A fan duct has a thin metal liner inside and a thin plastic cowl outside. This part fills the space between them at the cowl's widest point and carries the cowl. Stations run aft from the duct's front edge.
- Liner: a straight cylinder, 418 mm outside.
- Cowl: an inlet piece in front and four panels behind, all 2 mm thick. They meet in a seam at station 180 and are bonded to this part.
- The cowl's inside radius is greatest at station 183, at 295.7 mm. It is about 2 mm less at 13 mm fore and aft of that.
- The cowl grows in the sun more than the liner does, and the fan makes both vibrate.
- Weight counts.
- 20 are needed a year.

The cowl weighs little, but its seam needs backing all the way round. A ring does that, and foam lets the plastic grow against the metal without splitting a joint, damps its rattle, and adds almost nothing to the weight.

It is cut flat from 25 mm foam sheet on the laser. It stands from station 170 to 195, so the seam falls on it, with 10 mm of bonding width under the inlet and 15 mm under the panels.

The bore is 417.6 mm, 0.4 mm under the liner, so it grips while the glue sets. The outside is 590 mm, cut square. At the widest point that leaves 0.7 mm for adhesive, and at the ring's two edges the foam is squeezed by about 1 mm. A profile cut to the cowl's curve would gain nothing, because soft foam takes up that difference by itself.

The model, in build123d:

```python
"""Front duct former. Its front face lies on z = 0, which is station 170, and z runs aft."""

import math
from typing import NamedTuple
from build123d import *

DUCT_L, DUCT_CREST, DUCT_R, DUCT_BORE, DUCT_LIP, DUCT_EXIT, DUCT_BEVEL = 510, 178, 300, 208, 9, 230, 18
LINER_T = 1
FORMERS = {"Front": (170, 25), "Rear": (472, 10)}  # station, thickness
SKIN = 2
UP = (0, 0, 1)
AFT = (1, 0, 0)


def polar(r, angle):
    return r * math.cos(math.radians(angle)), r * math.sin(math.radians(angle))


def outline(points, radius=0):
    """A closed polygon as a sketch, its corners rounded."""
    with BuildSketch(mode=Mode.PRIVATE) as sketch:
        turn = sum(a[0] * b[1] - a[1] * b[0] for a, b in zip(points, [*points[1:], points[0]]))
        Polygon(*(points if turn > 0 else points[::-1]), align=None)
        if radius:
            fillet(sketch.vertices(), radius)
    return sketch.sketch


def ring(bore, outside, low, high):
    return [(bore / 2, low), (outside / 2, low), (outside / 2, high), (bore / 2, high)]


class Blank(NamedTuple):
    flat: Sketch
    t: float
    folds: list = []  # the outermost first
    taps: list = []  # x, y, thread


def duct_section(inset=0.0, front=0, rear=DUCT_L):
    """All that lies within the cowl between two stations, smaller by inset: x is the radius."""
    lip, crest, knee = Vector(DUCT_BORE + DUCT_LIP, DUCT_LIP), Vector(DUCT_R, DUCT_CREST), Vector(DUCT_EXIT, DUCT_L - DUCT_BEVEL)
    flare = math.degrees(math.acos(DUCT_LIP / (crest - lip).length)) - (crest - lip).get_angle(Vector(AFT))
    with BuildSketch(mode=Mode.PRIVATE) as sketch:
        with BuildLine():
            arc = ThreePointArc(*(lip + Vector(polar(DUCT_LIP, a)) for a in (180, 270, 360 - flare)))
            Polyline(arc @ 1, crest, knee, knee + (-40, 40), (DUCT_BORE, 2 * DUCT_LIP), arc @ 0)
        make_face()
        fillet(sketch.vertices().sort_by(Axis.X)[-2], 16)
        fillet(sketch.vertices().sort_by(Axis.X)[-1], 50)
        if inset:
            offset(amount=-inset)
        add(outline(ring(0, 2 * lip.X, DUCT_LIP - SKIN + inset, knee.Y)) + outline(ring(0, 2 * knee.X - 68, knee.Y, knee.Y + 30)))
        add(outline(ring(0, 2 * DUCT_R, front, rear)), mode=Mode.INTERSECT)
    return sketch.sketch


def duct_former(at, t):
    """A foam ring between liner and cowl"""
    with BuildSketch(mode=Mode.PRIVATE) as sketch:
        Circle(round(duct_section(SKIN, at, at + t).bounding_box().max.X) - 1)
        Circle(DUCT_BORE + LINER_T - 0.2, mode=Mode.SUBTRACT)
    return Blank(sketch.sketch, t)


def front_duct_former_blank():
    return duct_former(*FORMERS["Front"])


blank = front_duct_former_blank()

with BuildPart() as part:
    extrude(blank.flat, blank.t, dir=UP)
    for x, y, d in blank.taps:
        with Locations((x, y)):
            Hole(d / 2)
    for fold in blank.folds:
        way, used = Vector(polar(1, fold.way)), fold.allowance(blank.t)
        start = Plane(way * fold.at, z_dir=way)
        hinge = Axis(start.origin + (0, 0, blank.t + fold.radius if fold.angle > 0 else -fold.radius), way.cross(Vector(UP)))
        flange = split(part.part, start.offset(used), Keep.TOP, mode=Mode.PRIVATE)
        split(bisect_by=start, keep=Keep.BOTTOM)
        root = [f for f in part.faces().filter_by(start) if abs(f.center().dot(way) - fold.at) < 1e-3 and 0 < f.center().Z < blank.t]
        revolve(root, hinge if fold.angle > 0 else -hinge, abs(fold.angle))
        add(flange.translate(way * -used).rotate(hinge, fold.angle))

result = part.part
```
